Two sliding fingers on a lift carriage must move in and out together, and this bar joins them. Positions are from the carriage's middle, along the bar.

The fingers sit at 250 on each side, 20 thick, with bores of 20.25; each is locked with a set screw once it has found its place. Forked levers, 21 wide between prongs, push the bar at 214 on each side with 470 N in total. If one finger jams, one lever may give all of it. The bar's ends run through slots, 26 high, in side plates from 264 to 272. The ends of those slots are the travel stops, so the bar strikes them. Beyond the side plates are the lift's guides, and the bar must not stand out there. It is pushed in lengthwise through everything. 300 a year.

The bores and forks ask for a plain 20 mm bar, and bright C45 comes in that size ready to use. It only needs cutting to length, facing and a 1 mm chamfer at each end, all in one turning program through the spindle. The chamfer helps it find the slots, forks and bores in a row.

It is 544 long, flush with the outer faces of the side plates. Shorter, and it would use only part of the stops' width; longer, and it would stand out toward the guides.

If one finger jams, 470 N acts 36 mm from it: 17 N m on a section modulus of 785 mm³, or 22 MPa. C45 is chosen more for its surface, which takes the blows of the stops and the points of the set screws.

There are no flats or cross holes, because the fingers must be free to settle anywhere along it before they are locked. It is zinc plated.

The model, in build123d:

```python
"""Finger bar."""

from build123d import *

PLATE_T = 8
FINGER_X = 250
FINGER_T = 20
SIDE_PLAY = 1
SLIDE_LIP = (3, 5)  # thick and high: the lips on the slides that guide a finger; they keep it off the side plate
SLIDE_T = FINGER_T + 2 * (SIDE_PLAY + SLIDE_LIP[0])
SIDE_X = FINGER_X + SLIDE_T / 2  # inner face of a side plate
SIDE_OUT = SIDE_X + PLATE_T
BAR_D = 20
BAR_HALF = SIDE_OUT
BAR_EDGE = 1

with BuildPart() as bar:
    Cylinder(BAR_D / 2, 2 * BAR_HALF)
    chamfer(bar.edges().filter_by(GeomType.CIRCLE), BAR_EDGE)

result = bar.part
```
